At each end of a rail cart, a cross wall closes two box beams and carries an overhanging nose. Datum: cart's centre line and the wheels' flange tips, which run 20 below the floor beside sunk rails.

The beams' webs lie at x 527 to 542 and 602 to 617 on both sides, from z 110 to 590. On the other face the nose is welded on: a 10 thick floor with its top at z 100, and 10 thick side frames from x 637 to 647, z 80 to 647. The nose weighs about 300 kg with its centre 450 out, and a person may stand 900 out.

Two 60 mm cable tubes pass through at x ±465, z 485. A terminal box hangs on the nose side from two M8 screws at x 0, z 418 and 542. Side covers lie against x ±647, and the nose's lid is flush at z 650.

Water gets into the cart's middle; the nose holds electrics. We need 40 a year.

The nose pulls on the wall with 2.9 kN x 0.45 m + 1 kN x 0.9 m = 2.2 kN m. Its side frames meet the wall 20 outside the beams' outer webs, so the wall has to pass that load sideways over a short step. A 20 mm S355 plate does so without ribs.

It is a plain laser-cut wall, 1,294 wide, from z 80 to 650. The width brings it flush with the side frames, and the height flush with the lid. The upper corners are rounded by 3.

I cut no lightening holes, because the wall also keeps spray from the middle out of the nose. The only openings are for the two tubes. They are 60.6 and sit 0.3 high, so each tube lies on the bottom of its hole while it is welded in.

The terminal box screws into two M8 threads in the plate itself.

CAD program (FreeCAD, mm):

```python
"""Bulkhead, drawn lying flat: x runs across from the cart's centre line, y is the height over the flange tips, and z runs through the plate, from the beams at 0 to the nose at 20."""

import FreeCAD as App
import Part
from FreeCAD import Vector

HALF_W = 650
NOSE_TOP = 650
SHEET = 3
SHEET_R = 3
CROSS_Z = 485
PLATE_T = 20
CONDUIT_X = 465
CONDUIT_D = 60
WELD_PLAY = 0.3  # each tube lies on the bottom of its hole for welding
FRAME_Z = (80, NOSE_TOP - SHEET)
TERMINAL_BOX_Z = 480
TERMINAL_EAR = 62
BOTH = (1, -1)


def pierce(plate, points, d):
    return plate.cut([Part.makeCylinder(d / 2, PLATE_T + 2, Vector(x, y, -1)) for x, y in points])


BULKHEAD_HOLES = [(0, TERMINAL_BOX_Z + side * TERMINAL_EAR) for side in BOTH]


def make_bulkhead():
    plate = Part.makeBox(2 * (HALF_W - SHEET), NOSE_TOP - FRAME_Z[0], PLATE_T, Vector(SHEET - HALF_W, FRAME_Z[0], 0))
    top_corners = [
        e for e in plate.Edges
        if abs(e.CenterOfMass.y - NOSE_TOP) < 0.001 and abs(e.CenterOfMass.z - PLATE_T / 2) < 0.001
    ]
    plate = plate.makeFillet(SHEET_R, top_corners)
    plate = pierce(plate, [(side * CONDUIT_X, CROSS_Z + WELD_PLAY) for side in BOTH], CONDUIT_D + 2 * WELD_PLAY)
    return pierce(plate, BULKHEAD_HOLES, 8)  # M8


result = make_bulkhead()
Part.show(result)
```
